This arm drives one leg of a parallel manipulator. Its shaft axis is the datum, with X toward the elbow. Three are needed a year.

- Shaft: 12 mm, with a 4 mm key. Spacers bear on the arm 13 mm either side of its mid-plane.
- Elbow axis: parallel, at X = 80. Two cheeks carry it, with inner faces 17 mm apart. They take M3 screws at X = 40 and 48, Y = ±6, and 5 mm dowels, which go through the arm into blind holes in both, at X = 34.5 and 53.5, Y = 0.
- The next link swings between the cheeks on the −Y side. It is 20 mm wide and ends square 15 mm past the elbow. The arm must stop it at 54 and 149 degrees between the links.
- Torque: gear peak 28 N m, reversing, with no play on the shaft. The end screw clamps the spacers with 4 kN.
- Couple: the leg can also put 40 N m on the elbow, which bends the arm sideways, out of the plane in which it swings.
- At home a 4 mm gauge pin enters at (−17, 4).

Reversing torque would soon loosen a plain key, so the hub grips the shaft. A 1 mm slit runs out through a tail behind the bore, and an M5 across it closes the hub with about 13 kN. At a friction of 0.15 on 12 mm that holds 23 N m. The clamped end faces add 8 N m, so 31 against 28, and the key only sets the angle.

The arm is milled from 6061-T6, with the keyway broached. The bar is 17 mm thick to fit between the cheeks and 26 mm wide; 28 N m gives under 20 MPa across its screw holes. The leg's couple of 40 N m bends it over its 17 mm thickness and gives about 42 MPa there, a sixth of the yield; the dowels carry that couple from the cheeks into the bar. The hub is 26 mm long to meet the spacers.

The bar ends at X = 58, and a pointed nose reaches 7.5 mm further. One face meets the link's flank at 54 degrees, the other its square heel at 149, so the stops need no extra pieces. The dowel holes are reamed 0.01 mm under size for a press fit. The gauge hole is in the tail.

CAD program (OpenSCAD, mm):

```openscad
/*
Crank. A slit clamp hub, so that the key's play never opens; the key only clocks it.

The clamp's M5 (A4-80, 6 N m, 6.5 kN) closes the dry bore with 13 kN, which holds 23 N m at a friction of 0.15. The shaft's end screw, tightened first
(4 N m, 4 kN; its thick washer bears 7 kN), adds 8 N m on the hub's faces: 31 N m, against the brake's 20 and the gear's peak of 28.
*/

$fn = 96;
eps = 0.01;

// swivel axes and wrist centres, from the middle
BASE_R = 170;
PLATFORM_R = 71;
CRANK_L = 80;
MIDDLE_L = 80;
UPPER_L = 135;
SLANT = 45; // of the wrist axes, and of the upper links at home
CRANK_ANGLE = 44; // above level, pointing outward
ELBOW_RANGE = [-65, 30]; // between stops on the crank's nose: 31 degrees short of a straight elbow, and before the web meets the cheeks
CLEAR = 5.5; // for M5
SINK_D = 10; // counterbore for an M5 ISO 4762 head
LEAD_IN = 0.3;
DOWEL_TIGHT = 0.01; // off the H7 holes that a link's m6 dowels are pressed into: 0.002 to 0.022 tight
ZERO_D = 4; // H7 holes that line up at home, for the gauge pin by which each encoder is zeroed
SHAFT_D = 12;
KEY_W = 4;
KEY_WAY = 1.8;
HUB_D = 24;
HUB_L = 26;
// the crank's tail, which has its clamp and its zero hole
TAIL_L = 14;
TAIL_R = 8.5;
TAIL_ZERO = [-17, 4];
// the M5 across the tail's slit, and its head's seat from the slit's middle
CLAMP_X = -10.5;
CLAMP_SEAT = 6;
CLAMP_SLIT = 1;
NOSE_FILLET = 6.5;
BAR_T = 17;
BAR_W = 20;
BAR_END = 22;
CHEEK_W = 26;
CHEEK_SCREWS = [for (x = [32, 40], y = [-6, 6]) [x, y]];
LINK_DOWEL_D = 5; // the dowels carry a leg's couple across each cheek's joint, and the screws only hold it shut
CHEEK_DOWELS = [[26.5, 0], [45.5, 0]];
ELBOW_R = BASE_R + CRANK_L * cos(CRANK_ANGLE);
CROSS_R = PLATFORM_R + UPPER_L * cos(SLANT);
ELBOW_ANGLE = CRANK_ANGLE + acos((ELBOW_R - CROSS_R) / MIDDLE_L); // between crank and middle link at home

// Holes go down from the origin.
module bore(d, depth) {
    translate([0, 0, -depth - eps])
        cylinder(d = d, h = depth + 2 * eps);
}

module lead_in(d) {
    translate([0, 0, -LEAD_IN - eps])
        cylinder(r1 = d / 2 - eps, r2 = d / 2 + LEAD_IN + eps, h = LEAD_IN + 2 * eps);
}

// An H7 bore with its lead-in.
module seat(d, depth) {
    bore(d, depth);
    lead_in(d);
}

// A point of the middle link's inner flank at that elbow angle, so far along it from the elbow, in the crank's frame.
function stop_flank(elbow, along) =
    let (a = ELBOW_ANGLE - elbow)
    [CRANK_L - along * cos(a) - BAR_W / 2 * sin(a), BAR_W / 2 * cos(a) - along * sin(a)];

// A bar with a tail behind the hub, and a nose whose two faces stop the elbow.
module crank_outline() {
    half = CHEEK_W / 2;
    end = CRANK_L - BAR_END;
    opened = ELBOW_RANGE[0];
    shut = ELBOW_RANGE[1];
    o = ELBOW_ANGLE - opened;
    s = ELBOW_ANGLE - shut;
    corner = stop_flank(shut, (half + BAR_W / 2 * cos(s)) / sin(s));
    apex = stop_flank(shut, BAR_W / 2 * tan((o - s) / 2));
    root = stop_flank(opened, (BAR_END - BAR_W / 2 * sin(o)) / cos(o));

    offset(r = -NOSE_FILLET)
        offset(delta = NOSE_FILLET)
            polygon([[0, -half], corner, apex, root, [end, half], [0, half]]);
    hull() {
        circle(half);
        translate([-TAIL_L, 0])
            circle(TAIL_R);
    }
}

// Four M3 and two dowels, through a bar, for the cheeks of a hinge at that length.
module cheek_fixing(length) {
    for (p = CHEEK_SCREWS)
        translate([length - p[0], p[1], BAR_T / 2])
            bore(3, BAR_T);
    for (p = CHEEK_DOWELS)
        translate([length - p[0], p[1], BAR_T / 2])
            seat(LINK_DOWEL_D - DOWEL_TIGHT, BAR_T);
}

module crank() {
    difference() {
        union() {
            linear_extrude(BAR_T, center = true)
                crank_outline();
            cylinder(d = HUB_D, h = HUB_L, center = true);
        }

        // shaft bore, with a lead-in at each end
        for (side = [0, 1])
            mirror([0, 0, side])
                translate([0, 0, HUB_L / 2])
                    seat(SHAFT_D, HUB_L);

        // keyway
        translate([0, -KEY_W / 2, -HUB_L / 2 - eps])
            cube([SHAFT_D / 2 + KEY_WAY, KEY_W, HUB_L + 2 * eps]);

        // slit
        translate([-TAIL_L - TAIL_R - 1, -CLAMP_SLIT / 2, -HUB_L / 2 - eps])
            cube([TAIL_L + TAIL_R + 1, CLAMP_SLIT, HUB_L + 2 * eps]);

        // clamp screw
        translate([CLAMP_X, -CLAMP_SEAT, 0])
            rotate([90, 0, 0]) {
                cylinder(d = SINK_D, h = CHEEK_W / 2);
                bore(CLEAR, CLAMP_SEAT);
                bore(5, CHEEK_W); // M5
            }

        // zero hole, from below
        translate([TAIL_ZERO[0], TAIL_ZERO[1], -BAR_T / 2])
            rotate([180, 0, 0])
                seat(ZERO_D, BAR_T);

        cheek_fixing(CRANK_L);
    }
}

crank();
```
